Join a pendulum's rod to its shaft, so that the rod can be changed with one hex key from the front.

The shaft ends in a seat 7.98 mm across and 12 mm long, standing out from a collar; take the collar's face as datum. The seat has a flat 0.5 mm deep, centred 7 mm out. The shaft turns freely, so only the bearings' slight drag passes through this joint.

The rod stands in a sleeve, 10 mm across and 78 mm long, which crosses the shaft's axis at right angles, 21 mm out. The sleeve sticks out on both sides. A 5.2 mm hole in its front wall lets a screw through to the rod.

When the cart crashes into an end, the pendulum and its added links pull outward with up to 200 N. Rigs are built at a rate of twenty a year.

Shaft and sleeve cross at right angles, so the hub is a short cylinder with two bores: 6061-T6, turned to 29 mm across and 33 mm long. The shaft's bore is blind, 13 mm deep, which leaves 3 mm of metal before the sleeve's bore. That one is reamed right through at 10 mm, in a jig.

An M5 thread from the front meets the sleeve's hole. Its screw presses on the rod itself and so holds rod and sleeve together; about 7 mm of thread lets it clamp hard enough to hold 200 N by friction.

An M4 thread from the side, 7 mm from the back, bears on the shaft's flat. The 29 mm diameter gives room for a 10 mm long set screw that doesn't stick out. With so little torque, one screw is enough.

A flat is milled where the sleeve leaves at the top, and three facets on the front rim.

CAD program (CadQuery, mm):

```python
"""Hub. z runs forward along the shaft's axis, with the collar's face at z = 9; y points to the top."""

import cadquery as cq

B608 = (8, 22, 7, 12.5, 13.1)
HUB_D = 29
HUB_BACK = 9
HUB_FRONT = 42
HUB_TOP = 10
HUB_FACET = 5
HUB_SEAT = 13
HUB_SCREW = 16
POLE_DEPTH = 30
SLEEVE_D = 10
LEAD_IN = 0.5

FACET_ANGLES = (30, 150, 270)
HUB_FLAT_L = 21

hub = (
    cq.Workplane("XY", origin=(0, 0, HUB_BACK))
    .circle(HUB_D / 2)
    .extrude(HUB_FRONT - HUB_BACK)
    .faces("<Z")
    .workplane()
    .hole(B608[0], HUB_SEAT)
    .faces("<Z")
    .edges(cq.selectors.RadiusNthSelector(0))
    .chamfer(LEAD_IN)
)

# flat where the sleeve leaves
hub = hub.cut(
    cq.Workplane("XY", origin=(0, HUB_TOP, HUB_FRONT - HUB_FLAT_L))
    .box(HUB_D, HUB_D, HUB_FLAT_L, centered=(True, False, False))
)

facet = (
    cq.Workplane("XZ")
    .polyline([
        (HUB_D / 2 - HUB_FACET - 1, HUB_FRONT + 1),
        (HUB_D / 2 + 1, HUB_FRONT - HUB_FACET - 1),
        (HUB_D / 2 + 1, HUB_FRONT + 1),
    ])
    .close()
    .extrude(HUB_D / 2, both=True)
)
for angle in FACET_ANGLES:
    hub = hub.cut(facet.rotate((0, 0, 0), (0, 0, 1), angle))

sleeve = cq.Workplane("XZ", origin=(0, 0, POLE_DEPTH)).circle(SLEEVE_D / 2).extrude(HUB_D, both=True)
pole = cq.Workplane("XY", origin=(0, 0, POLE_DEPTH)).circle(2.5).extrude(HUB_FRONT)
screw = cq.Workplane("YZ", origin=(0, 0, HUB_SCREW)).circle(2).extrude(HUB_D)

result = hub.cut(sleeve).cut(pole).cut(screw)
```
